Two of these, 6,000 a year, slide in an 80 mm bore and turn a pinion between them through toothed racks. With the face towards the pinion and the bore's axis as datum, the pinion's axis is 31.5 mm away at the inner end of a 22 mm stroke; the pinion has 14 teeth of module 2, 32 mm tall, and the rack's pitch line runs 14.6 mm beside the bore's axis, while the opposite piston comes within 61 mm. The piston carries a 74 x 3.5 mm O-ring, a guide band 3.8 mm wide and 1.5 mm thick, and, 42 mm towards the pinion, a pad 24 mm wide and 15.7 mm long whose flat back lies 35.9 mm off the axis; air at 8 bar pushes with 4.0 kN, and a jammed valve puts about 3.1 kN on the pad.

Head and rack are one A380 die casting, since a separate rack would need a joint that carries 4 kN. The grooves are turned afterwards.

The 79.4 mm head is 14 mm thick and runs on the band, not on metal. The O-ring's root of 74 mm leaves 3 mm for its cord, a squeeze of 14%. Pockets from the outer face leave a 5 mm web with six radial ribs, so the walls stay even.

The rack is a channel 60.5 mm long, which just clears the other piston. Seven tooth spaces cover the stroke, and its two legs reach out to the pad that backs the teeth. The teeth are about 28 mm tall at the narrow end. If one took the whole thrust, it would see 4,021 / (28 x 2 x 0.48) = 150 MPa, close to the alloy's yield of 160, so their life has to be tested.

CAD program (build123d, mm):

```python
"""Piston."""

from math import acos, pi, radians, tan
from build123d import *

BORE = 80
MODULE = 2
TEETH = 14
SHIFT = 0.3
BACKLASH = 0.1
PISTON_Y, PISTON_D, PISTON_T, PISTON_RING, PISTON_RING_Z, PISTON_PARTING = 31.5, 79.4, 14, 74, 9.65, 1
BAND_Z, BAND_W, BAND_ROOT, RACK_L = 1.8, 4, 76.8, 60.5
GUIDE_X = 35.9
GUIDE_Z = -42
GUIDE_L = 16
PITCH_R = MODULE * TEETH / 2
RACK_LINE = PITCH_R + SHIFT * MODULE
CUT = Mode.SUBTRACT


def contour(points):
    """A face through points; a third number is the radius of the arc that ends there, clockwise if positive."""
    with BuildSketch(mode=Mode.PRIVATE) as face:
        with BuildLine():
            for a, b in zip(points, points[1:] + points[:1]):
                RadiusArc(a[:2], b[:2], b[2]) if len(b) > 2 else Line(a[:2], b)
        make_face()
    return face.face() if face.face().normal_at().Z > 0 else -face.face()


def rounded(corners):
    """The contour points of a polygon with a radius at each corner."""
    points = []
    for a, (x, y, r), b in zip(corners[-1:] + corners, corners, corners[1:] + corners[:1]):
        u, v = (Vector(p[0] - x, p[1] - y).normalized() for p in (a, b))
        back = r / tan(acos(u.dot(v)) / 2)
        points += [(x + u.X * back, y + u.Y * back), (x + v.X * back, y + v.Y * back, r if u.cross(v).Z > 0 else -r)]
    return points


def spun(profile):
    """Revolves a contour of (radius, height) points."""
    return Solid.revolve(Plane.XZ * contour(profile), 360, Axis.Z)


def turned(profile, mode=Mode.ADD, at=Location()):
    add(at * spun(profile), mode=mode)


def band(bore, d, z, h):
    return [(bore / 2, z), (d / 2, z), (d / 2, z + h), (bore / 2, z + h)]


def gland(root, cord, z):
    """An O-ring groove round a shaft: root diameter, lower flank and width."""
    width = round(1.35 * cord, 1)
    return root, z - width / 2, width


def grooves(rows):
    for root, z, width in rows:
        turned(band(root, root + 20, z, width), CUT)


RACK_GAPS = [k * pi * MODULE - PISTON_Y for k in range(-4, 3)]
PISTON_GROOVES = [(BAND_ROOT, BAND_Z, BAND_W), gland(PISTON_RING, 3.5, PISTON_RING_Z)]


def piston_casting(stock=0.0):
    half = [(9, 14.6, 1.5), (21.5, 15, 4), (37.5, 12, 1.5), (37.5, 7.5, 1.5), (21.5, 9.5, 2)]  # the rack is a channel
    tips = RACK_LINE - MODULE
    gap = [(x - 1.6 * stock, (pi * MODULE / 2 + BACKLASH) / 2 - x * tan(radians(20))) for x in (-1.25 * MODULE, 1.25 * MODULE)]
    with BuildPart() as p:
        turned([(0, 0), (PISTON_D / 2 + 1.5 * stock, 0), (PISTON_D / 2 + 1.7 * stock, PISTON_PARTING),
                (PISTON_D / 2 + stock, PISTON_T), (0, PISTON_T)])
        extrude(-contour(rounded(half + [(x, -y, r) for x, y, r in half[::-1]])), RACK_L, taper=0.75)
        fillet(p.faces().filter_by(Plane.XY).sort_by(Axis.Z)[1].inner_wires()[0].edges(), 0.6)
        with BuildSketch(Plane.XZ):
            add(contour([(-45, 0.7), (tips, 0), (15.5, -3), (15.5, -13), (tips, -15), (tips, -RACK_L - 1), (-45, -RACK_L - 1)]))
            with Locations(*[(RACK_LINE, z) for z in RACK_GAPS]):
                add(contour(gap + [(x, -y) for x, y in gap[::-1]]))
        extrude(amount=BORE, both=True, mode=CUT)
        with BuildSketch(Plane.XY.offset(PISTON_T).reverse()) as pockets:
            Circle(33.5)
            with PolarLocations(0, 3):
                Rectangle(BORE, 3, mode=CUT)
            Circle(11, mode=CUT)
            fillet(pockets.vertices(), 2)
            Circle(8)
        extrude(amount=PISTON_T - 5, taper=4, mode=CUT)
        fillet(p.edges().filter_by_position(Axis.Z, 4.9, 5.1), 0.8)
    return p.part


with BuildPart() as p:
    add(piston_casting())
    grooves(PISTON_GROOVES)
    with Locations((GUIDE_X + 5, 0, GUIDE_Z)):
        Box(10, BORE, GUIDE_L, mode=CUT)

result = p.part
```
